A long shaft takes the roll drive from a gear wheel behind a robot's elbow to a reducer near its wrist. With the back of the wheel's bore as datum, the wheel holds the shaft from 0 to 33 mm and the reducer's input from 1,563 to 1,595 mm; both take a Ø50 end. An O-ring in the input seals on the shaft at 1,538 mm. The input's mouth is a cone that opens to Ø55, and a funnel leads into its hub. Another shaft, Ø35, runs inside at a different speed and needs steadying there. The torque peaks at 110 N m and the speed at 1,100 rpm. Wheel and reducer are fitted apart, so the shaft must find its front hub blind and allow for small errors of length. 150 a year.

Another shaft runs inside, so this is a tube: 50 mm outside, 40 inside, 1,593 mm long. Honed cylinder tube in 42CrMo4 comes with a bore that steady bushes can run in, so only the ends and the outside need work.

Whirling matters more than strength. Held at its ends, 1,561 mm apart, the tube's first critical speed is about 3,200 rpm, three times its top speed.

Each end has a hobbed spline of module 1 with 48 teeth, 29 mm long. On half of the teeth the flanks bear about 4.5 MPa, and 5 in front, where a cone and rounded edges take a tenth of them. The rear end is fixed in the wheel with retaining compound; the front one floats, with 1 mm to spare. Behind each spline a neck lets the hob run out. It is the weakest section, Ø45.4 over the bore, and 110 N m on 7,300 mm³ gives 15 MPa. The O-ring sits on plain ground tube behind the front neck. It stands at about Ø48.7, and square edges at Ø50 would cut it on the way in. So the front end and the rear edge of the front neck each have a cone 3 mm long, from Ø48 up to the full diameter; the one at the neck ends 6 mm in front of the ring's middle. The ring slides over the front spline too, so the edges of its teeth are brushed to a radius of 0.2 mm after hobbing.

The model, in CadQuery:

```python
"""R shaft. It lies along z, front end up; the back of the wheel's bore is at z = -378."""

import math
import cadquery as cq


def polar(radius, angle):
    return radius * math.cos(math.radians(angle)), radius * math.sin(math.radians(angle))


def spaced(count, start=0):
    return [start + 360 * k / count for k in range(count)]


SLIP = 0.05


def tip(module, teeth):
    return module * (teeth / 2 + 1)


d, bore, z0, z1, spline_length = 50, 40, -377, 1216, 32
SPLINE_MODULE = 1
SPLINE_PLAY = 0.04
SPLINE_NECK = 12
NECK_FILLET = 3
RING_CONE = (1, 3)  # lead-in for the O-ring: rise, length


def flank_point(module, teeth, r, side, backlash):
    """A point on a 20 degree involute, in the gap that follows the tooth on +x."""
    pitch = module * teeth / 2

    def involute(radius):
        angle = math.acos(min(pitch * math.cos(math.radians(20)) / radius, 1))
        return math.degrees(math.tan(angle) - angle)

    return polar(r, 180 / teeth + side * (90 / teeth + math.degrees(backlash / 4 / pitch) + involute(r) - involute(pitch)))


def tooth_gaps(module, teeth, start, length, backlash):
    """What the hob takes away."""
    pitch = module * teeth / 2
    root, out = pitch - 1.25 * module, tip(module, teeth) + 0.2
    middle = (2 * root + out) / 3

    def flank(r, side):
        return flank_point(module, teeth, r, side, backlash)

    one = (
        cq.Workplane("XY", origin=(0, 0, start))
        .moveTo(*flank(root, -1))
        .threePointArc(flank(middle, -1), flank(out, -1))
        .lineTo(*polar(out + 1, 180 / teeth))
        .lineTo(*flank(out, 1))
        .threePointArc(flank(middle, 1), flank(root, 1))
        .close()
        .extrude(length)
        .val()
    )
    return cq.Compound.makeCompound([one.rotate(cq.Vector(0, 0, 0), cq.Vector(0, 0, 1), a) for a in spaced(teeth)])


# The teeth of both ends
teeth = d // SPLINE_MODULE - 2
splines = (z0, z1 - spline_length)

# The radius of the two necks, and where their floors start
root = d / 2 - 2.3 * SPLINE_MODULE
necks = (splines[0] + spline_length, splines[1] - SPLINE_NECK)

bar = (
    cq.Workplane("XY", origin=(0, 0, z0))
    .circle((d - SLIP) / 2)
    .circle(bore / 2)
    .extrude(z1 - z0)
)
for z in necks:
    start, end = z - NECK_FILLET, z + SPLINE_NECK + NECK_FILLET
    neck = (
        cq.Workplane("XZ")
        .moveTo(root, z)
        .lineTo(root, z + SPLINE_NECK)
        .tangentArcPoint((root + NECK_FILLET, end), relative=False)
        .lineTo(d, end)
        .lineTo(d, start)
        .lineTo(root + NECK_FILLET, start)
        .tangentArcPoint((root, z), relative=False)
        .close()
        .revolve(360, (0, 0, 0), (0, 1, 0))
    )
    bar = bar.cut(neck)
rise, length = RING_CONE
for z in (necks[1] - NECK_FILLET, z1):  # the two edges that pass the O-ring; the cutter runs on past both ends of the cone
    cone = (
        cq.Workplane("XZ")
        .polyline([(d / 2 - 2 * rise, z + length), (d / 2 + rise, z - 2 * length), (d / 2 + rise, z + length)])
        .close()
        .revolve(360, (0, 0, 0), (0, 1, 0))
    )
    bar = bar.cut(cone)
# The edges of the front teeth are brushed to a radius of 0.2, which is not drawn
for z in splines:
    bar = bar.cut(cq.Workplane(obj=tooth_gaps(SPLINE_MODULE, teeth, z, spline_length, 2 * SPLINE_PLAY)))

result = bar
```
